- Holds the moving end of an energy chain on a lifting carriage, and hides two leads (6 and 3 mm) where they leave the chain and turn toward the crossbar.
- Datum: the carriage's middle height and its drive screw's axis; x outward, y toward the object.
- Carriage front: y −58, from x −28 to 26. M4 threads, 9 mm deep, at x −22, z −6 and 9.
- Chain end: 36 mm wide, foot 3 mm thick, on the same two screws.
- Crossbar: front at y −27, inboard of x −28.
- A slide passes above z 53.
- At the bottom of travel, a fixed motor cover stands up to z −18 between x −54 and 31.
- Load: the chain's weight and drag, under 20 N, through 600 mm of travel at 100 mm/s.
- 25 a year.

Three neighbours box this piece in, and a folded sheet fits between them. It is 2 mm 5052-H32, laser cut, flat on the carriage's front and reaching inboard to x −106 to screen the leads.

The lower edge is at z −16, which keeps it 2 mm above the motor cover at the lowest point of travel. The top is at z 50, 3 mm under the slide. Flanges on the inboard side and the top fold back 31 mm, to y −29, and stop 2 mm short of the crossbar. They hide the leads from the side and above, and they stiffen the overhanging part. The underside stays open, so the leads can loop below it.

Chain foot and bracket share two M4 screws. An M4 x 12 passes 3 + 2 mm and keeps 7 mm in the carriage. With under 20 N there is no need for more. Two 7 x 3.5 mm slots at x −48, z −8 and 10, take a cable tie that holds both leads before they bend. Further outward no tie can be threaded: the chain and its foot lie flat on the sheet from x −40 to −4 and from z −13 up, and from x −28 the carriage closes it from behind as well. The slots begin 4.5 mm inboard of the chain, where the sheet is free on both sides and the tie is reached from below. Between them are 14.5 mm, and the leads side by side need 9.

The model, in FreeCAD:

```python
"""Chain bracket. Takes the moving end of the energy chain and hides the X leads; on the right carriage's front."""

import FreeCAD as App
import Part
from FreeCAD import Vector
from math import sqrt

X, Y, Z = Vector(1, 0, 0), Vector(0, 1, 0), Vector(0, 0, 1)
CLEAR = {2: 2.4, 3: 3.4, 4: 4.5, 5: 5.5, 6: 6.6, 8: 9}
SHEET = 2
BLOCK_X = (-28, 32)
BLOCK_Y = (-58, 58)
STOP_PIN = (-22, 52)
CHAIN_X = STOP_PIN[0]
CHAIN_SCREWS_Z = (-6, 9)


def flange(start, end, out, up, t, height):
    """Folds a flange, inside radius t, on the edge from start to end of a sheet's outer face.
    out points off that edge, up the way it folds."""
    start, end = Vector(*start), Vector(*end)

    def point(u, v):
        return start + out * u + up * v

    def bend(r):
        middle = point(r / sqrt(2), 2 * t - r / sqrt(2))
        return Part.Arc(point(0, 2 * t - r), middle, point(r, 2 * t)).toShape()

    leg = Part.makePolygon([point(2 * t, 2 * t), point(2 * t, height), point(t, height), point(t, 2 * t)])
    edge = Part.makeLine(point(0, t), point(0, 0))
    profile = Part.Wire([bend(2 * t), *leg.Edges, bend(t), edge])
    return Part.Face(profile).extrude(end - start)


def tie_slots(places, y, depth):
    """For cable ties."""
    length, width = 7, 3.5
    r = width / 2
    straight = length - width
    slots = []
    for x, z in places:
        x0, x1 = x - straight / 2, x + straight / 2
        slot = Part.makeBox(straight, depth, width, Vector(x0, y, z - r))
        ends = [Part.makeCylinder(r, depth, Vector(u, y, z), Y) for u in (x0, x1)]
        slots.append(slot.multiFuse(ends).removeSplitter())
    return slots


t, face, left, (low, high) = SHEET, BLOCK_Y[0] - SHEET, -102, (-16, 46)

bracket = Part.makeBox(22 - left, t, high - low, Vector(left, face, low))
bracket = bracket.multiFuse([
    flange((left, face, low), (left, face, high), -X, Y, t, 31),
    flange((left + t, face, high), (BLOCK_X[0] - 2, face, high), Z, Y, t, 31),
]).removeSplitter()
for z in CHAIN_SCREWS_Z:
    bracket = bracket.cut(Part.makeCylinder(CLEAR[4] / 2, t, Vector(CHAIN_X, face, z), Y))
for slot in tie_slots([(-48, z) for z in (-8, 10)], face, t):  # inboard of the chain, which would cover them
    bracket = bracket.cut(slot)

result = bracket
Part.show(result)
```
